Under a robot vacuum's dust bin, a silicone flap, 1.5 mm thick, covers the port through which a station empties the bin. This spring presses the flap shut from below. Measured rearward from the robot's centre, two 2.2 mm screws at 135.5 mm, 14 mm either side of the middle, clamp flap and spring together, against 3.2 mm shoulders that let the spring's root sink 0.2 mm into the flap. The port is 44 mm wide, from 139 to 149 mm, and the flap ends at 156 mm. A frame round it leaves a room 62 mm wide, from 132 to 162 mm, and 1.5 mm deep below the flap. The dirt weighs 0.06 N on the flap. It should start to open at no more than 5 kPa of station suction, and may swing 28 degrees. Expect damp dust, and 200,000 pieces a year.

The room below the flap is too shallow for a coil, so this is a leaf, stamped from stainless 301 only 0.1 mm thick. At 40 mm it is nearly as wide as the port and presses evenly.

A level root with two 2.4 mm holes lies under the screws. Then the leaf dips at 12 degrees for 3 mm and rises at 1.8 degrees for 14 mm, so it touches the flap only near its free edge, where a small force seals best.

Its free arm is about 17 mm long: 3 × 190,000 × 0.00333 / 17³ = 0.39 N/mm. It is shown as fitted; free, the arm is bent 5 degrees further, which gives about 0.5 N. The flap then begins to open near 0.5 × 15.7 / (440 × 5) = 3.6 kPa. At 28 degrees the stress reaches about 850 MPa, so the strip must be full hard. How far the station really opens it is to be tested.

The model, in CadQuery:

```python
"""Flap spring."""

import math
import cadquery as cq

SIDES = (1, -1)
SMALL_CLEAR = 2.4
PORT = (22, 139, 149)
FLAP_SCREW = (14, 135.5)


def polar(angle, r, about=(0, 0)):
    return (about[0] + r * math.cos(math.radians(angle)), about[1] + r * math.sin(math.radians(angle)))


FLAP = (-PORT[0] - 4, PORT[0] + 4, FLAP_SCREW[1] - 3.3, PORT[2] + 7)
FLAP_LEAF_X, FLAP_LEAF_T = 20, 0.1
FLAP_LEAF = [(5.6, 0), (3, -12), (14, 1.8)]  # length and slope of its root, its dip and its arm

top = [(FLAP[2], 0)]
for length, slope in FLAP_LEAF:
    top.append(polar(slope, length, top[-1]))

leaf = (
    cq.Workplane("YZ")
    .workplane(offset=-FLAP_LEAF_X)
    .polyline(top + [(y, z - FLAP_LEAF_T) for y, z in top[::-1]])
    .close()
    .extrude(2 * FLAP_LEAF_X)
)
screw_holes = (
    cq.Workplane("XY")
    .workplane(offset=-1)
    .pushPoints([(s * FLAP_SCREW[0], FLAP_SCREW[1]) for s in SIDES])
    .circle(SMALL_CLEAR / 2)
    .extrude(2)
)

result = leaf.cut(screw_holes)
```
